Four insulating boards frame the mouth of a 1,700 °C furnace chamber. This one closes the frame at the top and, given half a turn, at the bottom. Datum: the mouth's axis, at the frame's front face.

- Mouth: two side boards, 250 mm high and 65 mm wide, stand between top and bottom.
- Outside: the frame sits in a 381 mm square opening in sheet steel.
- Door: a tapered boss enters 29 mm deep. It is 297 wide × 283 mm high at the front face and loses 1 mm a side for every 3 mm of depth. Its corners are sharp. Keep 2.5 mm clear round it.
- The door's flat face, 378 mm square, presses on the frame with 600 × 637 / 312 = 1,200 N: the latch's estimated pull, by its lever and the frame's about the hinge.
- Chamber boards begin 81.5 mm behind the front and must lap the frame by 30 mm. Their inner faces there lie 145 mm above and below the axis and 160 mm to each side. Allow 0.5 mm for cement.
- 600 a year.

Heat must find no straight way out, either past the door or between the frame and the chamber.

At the front, the board carries its share of a bevelled recess, 302 × 288 mm at the face. The bevel follows the boss's sides at 2.5 mm. In this board the recess is 19 mm high at the face and 9 mm at its full depth of 30 mm. The 9 mm shoulder left there stands 1 mm behind the boss's end and blocks direct radiation.

At the rear, a spigot 319 mm wide, 19.5 mm thick and 30 mm long goes inside the chamber boards, so that joint turns a corner too.

Common ceramic fibre board, graded to 1,260 or 1,400 °C, would fail here; alumina fibre board of 1,800 °C grade withstands the heat and insulates. It is soft, but the door presses with only 1,200 / (378² − 302 × 288) = 0.021 MPa.

The blank is sawn, 380 × 65 × 111.5 mm, and routed from both sides. The recess has 2.5 mm corner radii because a router cannot cut them sharp. Radii of 6 mm would leave the boss's sharp corners only 6 − 3.5 × √2 = 1.05 mm clear, not 2.5 mm. Radii of 2.5 mm are centred on the boss's corners, so it has its 2.5 mm there too. They are cut with a router bit no thicker than 5 mm that reaches 30 mm deep.

The model, in build123d:

```python
"""Collar lintel."""

from build123d import *

BELOW = (Align.CENTER, Align.CENTER, Align.MAX)
THIN = 1.5
MOUTH = 250
ROOM_W = 320
REBATE = 20
LAP = 30
FRONT_FILL = 80
CEMENT = 0.5
THROAT = THIN + FRONT_FILL + LAP
SPIGOT_W, SPIGOT_H = ROOM_W - 2 * CEMENT, MOUTH + 2 * (REBATE - CEMENT)
COLLAR, RECESS_W, RECESS_H, RECESS_D, RECESS_R, BEVEL = 380, 302, 288, 30, 2.5, 10  # the radius clears the boss's sharp corners
STEP_W, STEP_D = 266, 42
width = COLLAR
height = (COLLAR - MOUTH) / 2
x = 0
y = (COLLAR + MOUTH) / 4

with BuildPart() as board:
    Box(COLLAR, COLLAR, THROAT - LAP, align=BELOW)
    Box(SPIGOT_W, SPIGOT_H, THROAT, align=BELOW)  # hearth, walls and roof lap it
    with Locations((x, y)):
        Box(width, height, THROAT, align=BELOW, mode=Mode.INTERSECT)
    for depth, inset in ((0, 0), (RECESS_D, BEVEL)):
        with BuildSketch(Plane.XY.offset(-depth)):
            RectangleRounded(RECESS_W - 2 * inset, RECESS_H - 2 * inset, RECESS_R)
    loft(ruled=True, mode=Mode.SUBTRACT)
    Box(STEP_W, MOUTH, STEP_D, align=BELOW, mode=Mode.SUBTRACT)

result = board.part
```
